- Top of a welded vacuum chamber; gas enters and leaves through it.
- Datum, mm: the chamber's centreline and the front face of its back plate.
- Side walls: 4.76 thick, inner faces 191 apart, with level top edges on which this part lies. Seams are welded from inside and outside.
- Rim plate at the front, 287.2 ahead of the back plate. The back plate rises 2 above the side walls.
- Three gas stubs stand upright at x 0 and ±89, 8 ahead of the back plate. Each has a nose 6.8 across and 4.76 long, and a shoulder 11.1 across.
- On top, aluminium heat-spreading sheets end 18 ahead of the back plate.
- Load: full vacuum, 0.101 N/mm², at up to 200 °C with no permanent set. A hose may also pull a valve sideways with 100 N, 76 above the roof.
- Water and alcohol vapour, no acids.
- 400 a year.

A flat plate that lies on the walls needs no fitting, while one set between them would have to match the gap of two folded parts. It is 4.76 mm stainless 304, laser-cut and passivated after welding.

The plate is 195 mm wide, so it laps each wall by 2 mm and leaves 2.8 mm of the wall's edge open for the outer weld.

A strip across it, held at both ends, sees 0.101 x 195² / (2 x 4.76²) = 85 MPa. If the welded corners gave like hinges, the middle would see 0.75 x 0.101 x 195² / 4.76² = 127 MPa. Both are below the 145 MPa at which 304 yields at 200 °C. A 3 mm plate would see 213 MPa even with its ends held.

The three holes are 7 mm, which places the 6.8 mm noses of the stubs. The noses end level with the inner face, so each stub can be welded on both faces, and the plate's whole thickness resists a pull on the hose. This is done before the roof goes on, while both faces are open.

The model, in build123d:

```python
"""Chamber roof. A flat plate; the ports are welded to both its faces before it goes on.

The origin is the middle of its underside, 143.62 ahead of the back plate; y points to the rear and z up.
RIM_Y, BACK_Y, CHAMBER_Y and PORT_Y are measured from the front of the oven's cabinet.
"""

from build123d import *

WALL = 4.76
ROOM_W = 191
ROOM_D = 292
RIM_Y = 23
SEAM_LAP = 2
BACK_Y = RIM_Y + ROOM_D
CHAMBER_L = ROOM_D - WALL
CHAMBER_Y = BACK_Y - CHAMBER_L / 2
VALVE_X = 89
PORT_Y = 307
PORT_HOLE = 7
PORT_X = (-VALVE_X, 0, VALVE_X)
UP = (Align.CENTER, Align.CENTER, Align.MIN)

with BuildPart() as roof:
    Box(ROOM_W + 2 * SEAM_LAP, CHAMBER_L, WALL, align=UP)
    with Locations([(x, PORT_Y - CHAMBER_Y) for x in PORT_X]):
        Hole(PORT_HOLE / 2)

result = roof.part
```
